Design the rear length of the left boom, which carries one end of the tailplane and a fin. Positions are from its front end, on the boom's centre lines.

In front it continues a boom of 72 x 78 mm with 24 mm corners and a 1.4 mm wall, flush outside. A spigot of 68.8 x 74.8 mm is bonded 100 mm into it. Two tailplane spars enter the inner wall: 14 mm diameter at 730 and 20 mm at 775. An M6 screw from outside pulls each one up. Two 16 mm fin posts pass through top and bottom at 840 and 905. Servo leads leave through the inner wall and the top at 812, in rubber bushes made for 16 mm holes.

A 100 mm tail cone closes the rear, with its tip level with the fin's trailing edge at 1,130. The tailplane puts 150 N up or down on this boom. It stands in rain, and 40 are needed each year.

The front boom settles the outside, so I saw this length from the same 6061-T6 tube: 72 x 78 mm, 24 mm corners, 1.4 mm wall. One stock then serves both, and the spigot fits with 0.2 mm of glue all round. Strength is ample. 150 N at 775 mm gives 116 N m, and with a section modulus of 7.6 cm³ that is 15 MPa at the front.

The length is 1,030 mm, which puts the cone's tip at 1,130. After sawing, only drilling remains. The inner wall gets 14.2 and 20.2 mm holes for the spars, and the outer wall 6.6 mm holes in line with them for the screws. The posts pass through 16.2 mm holes in top and bottom, so each is held at two heights and can carry the fin's side load.

The leads get 16 mm holes. In the top wall 12 mm of metal stays between the lead's hole and the first post.

A 5.5 mm hole in the middle of the bottom wall at 120 mm drains the boom. Without it, rain that gets past the upper bush would stay inside, because the cone closes the rear and the spigot's edge dams the front. The hole's edge lies 17 mm behind the spigot, clear of its glue. The tailplane's load makes 13 MPa there and about 39 MPa at the hole's edge, far below the 240 MPa at which 6061-T6 yields.

The model, in build123d:

```python
"""Left tail boom. Its front end lies at y = 2030 and y runs aft; x = z = 0 is its centre line, with +x outboard and +z up."""

from collections import namedtuple
from functools import cache
from build123d import *

SIDES = (1, -1)  # top, bottom
CUT = Mode.SUBTRACT
Tube = namedtuple("Tube", "d wall length")
TAIL_SPAN = 2069.2  # between the tail booms' outer walls
TAIL_SPAR = Tube(20, 1.5, TAIL_SPAN)
TAIL_DOWEL = Tube(14, 1, TAIL_SPAN)
FRONT_POST = Tube(16, 1.5, 335)
TAIL_SPAR_Y = 2805
TAIL_DOWEL_Y = 2760
TAIL_LOOM_Y = 2842
POST_YS = (2870, 2935)
DRAIN_Y = 2150  # just behind the spigot, which ends at 2130
BOOM_W = 72
BOOM_H = 78
BOOM_R = 24
BOOM_WALL = 1.4
BOOM_YS = (-680, 2030, 3060)  # nose, joint, end
Drilled = namedtuple("Drilled", "at along d depth tap", defaults=(False,))


def drill(holes):
    """Drilled and tapped holes, each from its mouth."""
    add([Solid.make_cylinder(h.d / 2, h.depth + h.d / 2, Plane(Vector(h.at) - Vector(h.along) * h.d / 2, z_dir=h.along)) for h in holes], mode=CUT)


UP = (0, 0, 1)
DOWN = (0, 0, -1)
AFT = (0, 1, 0)


def boom_section(grow=0.0):
    with BuildSketch() as sketch:
        RectangleRounded(BOOM_W + 2 * grow, BOOM_H + 2 * grow, BOOM_R + grow)
    return sketch.face()


def across(y):
    return Plane.XZ.offset(-y)


def boom_tube(y0, y1, holes):
    with BuildPart() as part:
        extrude(across(y0) * (boom_section() - boom_section(-BOOM_WALL)), y1 - y0, dir=AFT)
        drill(holes)
    return part.part


def tail_boom_holes(side):
    inner = [Drilled((-side * BOOM_W / 2, y, 0), (side, 0, 0), d, 4) for y, d in ((TAIL_SPAR_Y, TAIL_SPAR.d + 0.2), (TAIL_DOWEL_Y, TAIL_DOWEL.d + 0.2), (TAIL_LOOM_Y, 16))]
    posts = [Drilled((0, y, s * BOOM_H / 2), (0, 0, -s), FRONT_POST.d + 0.2, 4) for y in POST_YS for s in SIDES]
    return [*inner, *posts, *(Drilled((side * BOOM_W / 2, y, 0), (-side, 0, 0), 6.6, 4) for y in (TAIL_DOWEL_Y, TAIL_SPAR_Y)), Drilled((0, TAIL_LOOM_Y, BOOM_H / 2), DOWN, 16, 4),
            Drilled((0, DRAIN_Y, -BOOM_H / 2), UP, 5.5, 3)]  # the last one drains it


@cache
def make_left_tail_boom():
    return boom_tube(*BOOM_YS[1:], tail_boom_holes(1))


result = make_left_tail_boom()
```
